A toothed plastic drive wheel, 144 mm across, needs something on its outer face to stop the rubber track from walking off. The track's body lies between 72 and 77 mm radius, and its load-carrying cord begins at 73.8 mm. It has 0.75 mm of side play.

The wheel's face has four M5 threads, 15 mm deep, equally spaced at 58 mm radius. Its tooth gaps reach in to 66 mm radius. In the middle of the same face sit a hub flange 84 mm across and, on that, a driving plate 80 mm across and 3 mm thick. Both must stay reachable with your part in place.

When the robot turns on the spot the track may push sideways with 300 N. Stones and mud get in, and hands touch the edge. We build 80 a year.

A flat ring does this job. Its outside is 148 mm, so it stands 2 mm past the wheel: enough to catch the edge of the track's body, and about level with the start of the cord. The 86 mm opening clears the hub flange by 1 mm all round, so hub and driving plate come off without it.

I take the side push at the rim midway between two screws, as only they hold the ring against an outward push. The line through these two passes 41 mm from the centre, which leaves a lever of 33 mm, and along it the ring has 86 mm of metal beside the holes. In 3 mm sheet that bends the ring with 300 x 33 / (86 x 3² / 6) = 77 MPa, which 6061-T6, with a yield point of about 240 MPa, carries easily.

Four 5.5 mm holes take the M5 screws. The whole shape is one laser cut from sheet, and tumbling then breaks the edges for the hand.

The part in CadQuery (millimetres):

```python
"""Front disc. z runs outward along the wheel's axis, from the robot's side; the wheel's outer face lies at z = 72."""

import cadquery as cq

CLEAR = {2: 2.4, 2.5: 2.9, 3: 3.4, 4: 4.5, 5: 5.5, 6: 6.6, 8: 9.0}
WHEEL_FACE = 72
DISC_R = 74
DISC_T = 3
DISC_SCREW_R = 58

plate = (
    cq.Workplane("XY", origin=(0, 0, WHEEL_FACE))
    .circle(DISC_R)
    .circle(86 / 2)
    .polarArray(DISC_SCREW_R, 0, 360, 4)
    .circle(CLEAR[5] / 2)
    .extrude(DISC_T)
)

result = plate
```
